- Keeps a robot's battery in place, and lets a technician draw it out to the rear without lifting anything else.
- Datum: the centre of the base plate's top; x across, y to the rear, z up.
- Battery: 150 x 250 x 60 mm, 4.8 kg, standing on the plate from y = −95 to 155, with its socket on the rear face. Its top edges are rounded to 3 mm.
- A removable padded bar, 26 mm high, closes the rear. Its front face lies at y = 162 and its middle at z = 22. Its two M4 screws, at x = ±90, come from behind.
- The plate has M4 threads at x = ±90, y = −78 and 102.
- Two 5 mm motor leads rise through the plate at x = ±82, between y = 0 and 22.
- Room: a motor driver begins at y = −107; wheel blocks and posts stand from x = ±98.9 outward; cables cross above z = 63.
- Load: 3 g in any direction, about 140 N.
- 500 a year; dry indoor bay.

One folded sheet can be guide, lid and front stop together, so I make the cage as a tunnel over the battery: 5052-H32 aluminium, 1.9 mm, laser-cut and bent on the brake.

Inside it is 151 mm wide and 60.5 high. That leaves 0.5 mm at each side and above, enough to slide and too little to rattle far. The top ends at z = 62.4, under the cables.

At the front a flange 130 mm wide turns down 30 mm as the stop. If the battery bears only on the flange's lower edge, 140 N at a lever of 31 mm bends the 130 x 1.9 mm section with about 55 MPa, and 5052-H32 yields at 160 or more. The pad on the rear bar keeps the battery pressed against the stop.

At the rear two tabs turn outward and carry clinch nuts at x = ±90. The bar then needs only two screws from behind, and the sheet no tapped holes.

The feet take four screws. Between y = −30 and 30 they are notched 9 mm high, because they would otherwise cover the motor leads.

The part in build123d (millimetres):

```python
"""Battery cage. A tunnel over the battery, with a stop at the front, two tabs for the bar at the back, and notches for the motors' leads."""

from build123d import *

SHEET_T = 1.9
BEND_R = 2.5
CLEAR = {3: 3.4, 4: 4.5, 5: 5.5, 6: 6.6}  # ISO 273 medium
CLINCH = {4: (7.9, 5.4), 5: (8.7, 6.4)}  # body, shank


def mirrored(*points):
    """Each point and its twin across x = 0."""
    return [(side * x, y) for x, y in points for side in (-1, 1)]


BATTERY, BATTERY_Y, BATTERY_PLAY = (150, 250, 60), 30, 0.5
PAD_SQUEEZED = 7
CAGE_X, CAGE_H, CAGE_END = BATTERY[0] / 2 + BATTERY_PLAY, BATTERY[2] + BATTERY_PLAY, 97
CAGE_FRONT, CAGE_REAR = BATTERY_Y - BATTERY[1] / 2, BATTERY_Y + BATTERY[1] / 2 + PAD_SQUEEZED
CAGE_STOP, CAGE_NOTCH, CAGE_SCREWS = (130, 30), (60, 9), mirrored((90, -78), (90, 102))
BAR_H, BAR_Z, BAR_SCREW_X = 26, 22, 90
LOW = (Align.CENTER, Align.CENTER, Align.MIN)


def facing(point, normal, across=None):
    """The place at this point whose z axis is the normal."""
    return Plane(origin=point, x_dir=across, z_dir=normal).location


def folded(path, thickness=SHEET_T, radius=BEND_R):
    """The section of a bent sheet. The path gives the sharp corners of one skin, and the metal lies to its left."""
    points = [Vector(p) for p in path]
    lefts = [Vector(0, 0, 1).cross((b - a).normalized()) for a, b in zip(points, points[1:])]
    mitres = [lefts[0], *[(a + b) / (1 + a.dot(b)) for a, b in zip(lefts, lefts[1:])], lefts[-1]]
    other = [p + m * thickness for p, m in zip(points, mitres)]
    with BuildSketch() as section:
        with BuildLine():
            Polyline(*points, *other[::-1], close=True)
        make_face()
        for a, b, near, far in zip(lefts, lefts[1:], points[1:], other[1:]):
            outer, inner = (near, far) if a.cross(b).Z > 0 else (far, near)
            fillet(section.vertices().sort_by_distance(outer)[0], radius + thickness)
            fillet(section.vertices().sort_by_distance(inner)[0], radius)
    return section.sketch


def hat(half, height, end, thickness=SHEET_T, radius=BEND_R):
    """A hat section on y = 0, with its inside width and height."""
    return folded([(-end, 0), (-half, 0), (-half, height), (half, height), (half, 0), (end, 0)], thickness, radius)


front, rear = CAGE_FRONT + BEND_R, CAGE_REAR - BEND_R - SHEET_T
stop = folded([(CAGE_FRONT, CAGE_H - CAGE_STOP[1]), (CAGE_FRONT, CAGE_H), (0, CAGE_H)])
tab = folded([(CAGE_END, CAGE_REAR), (CAGE_X, CAGE_REAR), (CAGE_X, rear - BAR_H)])
with BuildPart() as cage:
    extrude(Plane.XZ.offset(-rear) * hat(CAGE_X, CAGE_H, CAGE_END), amount=rear - front, dir=(0, -1, 0))
    extrude(Plane.YZ * stop, amount=CAGE_STOP[0] / 2, both=True)
    side = extrude(Plane.XY.offset(BAR_Z) * tab, amount=BAR_H / 2, both=True)
    mirror(side, about=Plane.YZ)
    Box(2 * CAGE_END, *CAGE_NOTCH, align=LOW, mode=Mode.SUBTRACT)
    with Locations(*CAGE_SCREWS):
        Cylinder(CLEAR[4] / 2, 2 * SHEET_T, mode=Mode.SUBTRACT)
    with Locations(*[facing((x, CAGE_REAR, BAR_Z), (0, 1, 0)) for x in (-BAR_SCREW_X, BAR_SCREW_X)]):
        Cylinder(CLINCH[4][1] / 2, 2 * SHEET_T, mode=Mode.SUBTRACT)

result = cage.part
```
